Owners of our drone want somewhere on each side of the landing gear for a video sender or a small pack, up to 200 g. Design the panel that carries it, 400 a year.

Work from the panel's centre. Two parallel 6 mm rods run lengthwise, 74.3 mm apart, between flat legs whose inner faces are 120 mm apart. Four nylon P-clips hold the panel to the rods, 39 mm to each side of the centre lengthwise. Each has an M3 screw 11 mm inside its rod's axis and is 10 mm wide. The clips may slip along the rods in a knock, and the panel mustn't travel with them.

Gear comes in many shapes and is held by 25 mm straps or cable ties. At 3 g it pulls with 6 N.

Six newtons is little, so thickness is a matter of handling rather than strength: 2 mm phenolic laminate, routed flat.

The body is 66 mm across the rods and 92 mm along them, enough to put 7 mm of sheet beyond each clip screw. At each corner a 6 mm wide horn runs on towards the leg and stops 0.2 mm short, so the legs and not the clips keep the panel in place.

Because the load's shape isn't known, I give several ways to tie it. Two 26 x 4 mm slots, 46 mm apart, take a 25 mm strap. Eight 10 x 3 mm slots take cable ties: four in a 22 x 66 mm pattern and four in a 46 mm square, beyond the ends of the strap slots. Clip holes are 3.4 mm, 52.3 mm apart across the panel and 78 mm along it.

CAD program (FreeCAD, mm):

```python
"""Side plate."""

import math
import FreeCAD as App
import Part
from FreeCAD import Vector

SHEET = 2
M3_CLEAR = 3.4
ROD_L = 120
RUNGS = ((163, 200), (197, 143), (222, 73))
CLIP_SCREW = 11
PANEL_CORNER = 5
HORN_W, HORN_CORNER, HORN_PLAY = 6, 2, 0.2  # four horns stop each panel against the legs
STRAP_L, STRAP_W = 26, 4  # for 25 mm straps
SIDE_W, SIDE_L, SIDE_CLIP_Y = 66, 92, 39
SIDE_SPAN = math.dist(RUNGS[1], RUNGS[2])
SIDE_STRAPS, TIE_SLOT, TIE_GRID = 46, (10, 3), (22, 66)


def rounded_plate(width, length, radius):
    """A sheet centred on the origin, with rounded corners."""
    box = Part.makeBox(width, length, SHEET, Vector(-width / 2, -length / 2, 0))
    corners = [e for e in box.Edges if e.BoundBox.ZLength > SHEET / 2]
    return box.makeFillet(radius, corners)


def panel(width, length):
    """A panel, with a horn at each corner that reaches the leg."""
    blank = rounded_plate(width, ROD_L - 2 * HORN_PLAY, HORN_CORNER)
    notch = rounded_plate(width - 2 * HORN_W, ROD_L, PANEL_CORNER)
    y = (length + ROD_L) / 2
    return blank.cut([notch.translated(Vector(0, s * y, 0)) for s in (-1, 1)])


def slot(length, width):
    """A cutter for a slot along x, centred on the origin."""
    r = width / 2
    x = length / 2 - r
    edges = [
        Part.LineSegment(Vector(-x, -r, 0), Vector(x, -r, 0)).toShape(),
        Part.Arc(Vector(x, -r, 0), Vector(x + r, 0, 0), Vector(x, r, 0)).toShape(),
        Part.LineSegment(Vector(x, r, 0), Vector(-x, r, 0)).toShape(),
        Part.Arc(Vector(-x, r, 0), Vector(-x - r, 0, 0), Vector(-x, -r, 0)).toShape(),
    ]
    return Part.Face(Part.Wire(edges)).extrude(Vector(0, 0, SHEET))


def grid(dx, dy):
    """The four corners of a centred dx by dy rectangle."""
    return [Vector(sx * dx / 2, sy * dy / 2, 0) for sx in (-1, 1) for sy in (-1, 1)]


strap_slot = slot(STRAP_L, STRAP_W).rotated(Vector(0, 0, 0), Vector(0, 0, 1), 90)
tie_slot = slot(*TIE_SLOT)
screw_hole = Part.makeCylinder(M3_CLEAR / 2, SHEET)

cutters = [strap_slot.translated(Vector(s * SIDE_STRAPS / 2, 0, 0)) for s in (-1, 1)]
cutters += [tie_slot.translated(p) for p in grid(*TIE_GRID)]
cutters += [tie_slot.translated(p) for p in grid(SIDE_STRAPS, SIDE_STRAPS)]
cutters += [screw_hole.translated(p) for p in grid(SIDE_SPAN - 2 * CLIP_SCREW, 2 * SIDE_CLIP_Y)]

result = panel(SIDE_W, SIDE_L).cut(cutters)
Part.show(result)
```
